This piece closes the underside of a box in which an upright ram slides, and holds the two buffers that end the upward stroke. From the ram's centre line, the box's side plates, 18 mm thick, are centred 83 mm left and right; their lower edges have M6 threads 37 mm behind the centre, level with it and 73 mm in front. The box's outer faces lie 91 mm behind the centre and 119 mm in front. The ram is 96 mm square. Its rails reach 61 mm to each side, its sensors 65 mm to the left and its rack 70 mm to the front. A 22 mm oil cartridge hangs 93 mm in front and is changed from below with a socket wrench. The buffers are 18 mm across and 18 mm high; stops on the ram, 48 to 88 mm from the centre, rise against them with 58 kg at up to 0.5 m/s. Yearly need: 150.

The ram, its sensors and the cartridge all share one opening, 136 x 158 mm with 10 mm corners. It clears the sensors by 3 mm, the ram's back by 4 mm and the cartridge by 2 mm.

The buffers stand on the middle threads, directly under the side plates, so an impact goes straight into those plates' edges and doesn't bend this one. They sink 12 mm into the 15 mm plate. Only 6 mm stands out, which saves 12 mm of stroke.

Their 18.5 mm pockets decide the width. At the box's own 184 mm a pocket would break through the edge; 188 mm leaves 1.75 mm of wall.

The plate is milled from 6061-T6 and anodised, since a flat piece with pockets needs no tooling. Four sunk M6 screws hold it.

The model, in CadQuery:

```python
"""Bottom plate."""

import cadquery as cq

M6_CLEAR, M6_COUNTERBORE = 6.6, 11

BLOCK_H = 28
RAM_SIDE = 96
RAM_SEAT_DEPTH = 2.5
RAM_Y = -139
RAM_SEAT_X = RAM_SIDE / 2 - RAM_SEAT_DEPTH
SLIDE_T = 20
BACK_T = 20
SIDE_D = 178
SIDE_T = 18
SHIM_T = 0.5
FRONT_T = 12
BOTTOM_W, BOTTOM_T, OPENING_W, OPENING_BACK, OPENING_FRONT, OPENING_R = 188, 15, 136, 52, 106, 10  # a socket wrench changes the oil cartridge through the opening
BOTTOM_SCREW_Y = (37, -73)
BOTTOM_SCREW_SINK = 7
Z_BUFFER_D = 18
Z_BUFFER_SINK = 12
BACK_Y = -BLOCK_H - SLIDE_T
SIDE_Y = BACK_Y - BACK_T
FRONT_Y = SIDE_Y - SIDE_D
SIDE_IN = RAM_SEAT_X + BLOCK_H + SHIM_T
SIDE_MID = SIDE_IN + SIDE_T / 2
BOTTOM_BACK, BOTTOM_FRONT = BACK_Y - RAM_Y, RAM_Y - FRONT_Y + FRONT_T

opening = (
    cq.Workplane("XY")
    .center(0, (OPENING_BACK - OPENING_FRONT) / 2)
    .rect(OPENING_W, OPENING_FRONT + OPENING_BACK)
    .extrude(BOTTOM_T)
    .edges("|Z")
    .fillet(OPENING_R)
)

plate = (
    cq.Workplane("XY")
    .center(0, (BOTTOM_BACK - BOTTOM_FRONT) / 2)
    .rect(BOTTOM_W, BOTTOM_FRONT + BOTTOM_BACK)
    .extrude(BOTTOM_T)
    .cut(opening)
)

# the screws go in from below, where the workplane's y axis points to the front
plate = (
    plate.faces("<Z")
    .workplane(origin=(0, 0, 0))
    .pushPoints([(x, -y) for y in BOTTOM_SCREW_Y for x in (-SIDE_MID, SIDE_MID)])
    .cboreHole(M6_CLEAR, M6_COUNTERBORE, BOTTOM_SCREW_SINK)
)
plate = (
    plate.faces("<Z")
    .workplane(origin=(0, 0, 0))
    .pushPoints([(-SIDE_MID, 0), (SIDE_MID, 0)])
    .cboreHole(M6_CLEAR, Z_BUFFER_D + 0.5, Z_BUFFER_SINK)
)

result = plate
```
